Three of these carry the aluminium foot of a robot arm on a steel plate, one round each foot screw. Needed: 120 a year.

Datum: the screw's axis, 140 mm from the arm's centre.

- The part stays on the steel plate below for good; the arm's foot rests on top.
- One M12 screw passes through, with a clamp force up to 40 kN.
- At two of the three places an 8 mm dowel locates the foot, 20 mm from the screw along the circle. It stands 10 mm into the foot.
- A round cover under the arm, 222 mm across and centred on it, hangs 7.8 mm below the foot with its screw heads. It must touch nothing.

The pad's height comes from the cover: 10 mm leaves 2.2 mm under its screw heads. A width of 36 mm puts the inner edge at 140 - 18 = 122 mm from the arm's centre, 11 mm clear of the cover's rim.

The length of 64 mm gives the dowel a place beside the screw, with 9 mm of steel between the two holes and 8 mm beyond the dowel. About 1,830 mm² remains under the foot, so 40 kN presses on the aluminium with 22 MPa.

All three are cut alike by laser from S235, which welds to the plate. The screw's hole is 13.5 mm. The dowel's hole is reamed after welding, because the heat would move it, and the third pad's simply stays empty. The round ends leave no corners to weld round. At the two places with a dowel, the end away from the dowel reaches 0.2 mm past the plate's edge, so the fillet weld stops short there: one of 4 mm still runs along about 140 mm of the pad's 169 mm outline.

The part in CadQuery (millimetres):

```python
"""Foot pad."""

import cadquery as cq

CLEAR = {3: 3.4, 4: 4.5, 5: 5.5, 6: 6.6, 8: 9, 10: 11, 12: 13.5, 16: 17.5}
FOOT_SCREW = 12
FOOT_DOWEL = 8
FOOT_DOWEL_SIDE = 20
PAD = (36, 64, 10)  # under each corner of the arm's foot

pad = (
    cq.Workplane("XY")
    .slot2D(PAD[1], PAD[0], 90)
    .extrude(PAD[2])
    .faces(">Z")
    .workplane(origin=(0, 0, PAD[2]))
    .hole(CLEAR[FOOT_SCREW])
    .faces(">Z")
    .workplane(origin=(0, 0, PAD[2]))
    .pushPoints([(0, FOOT_DOWEL_SIDE)])
    .hole(FOOT_DOWEL)
)

result = pad
```
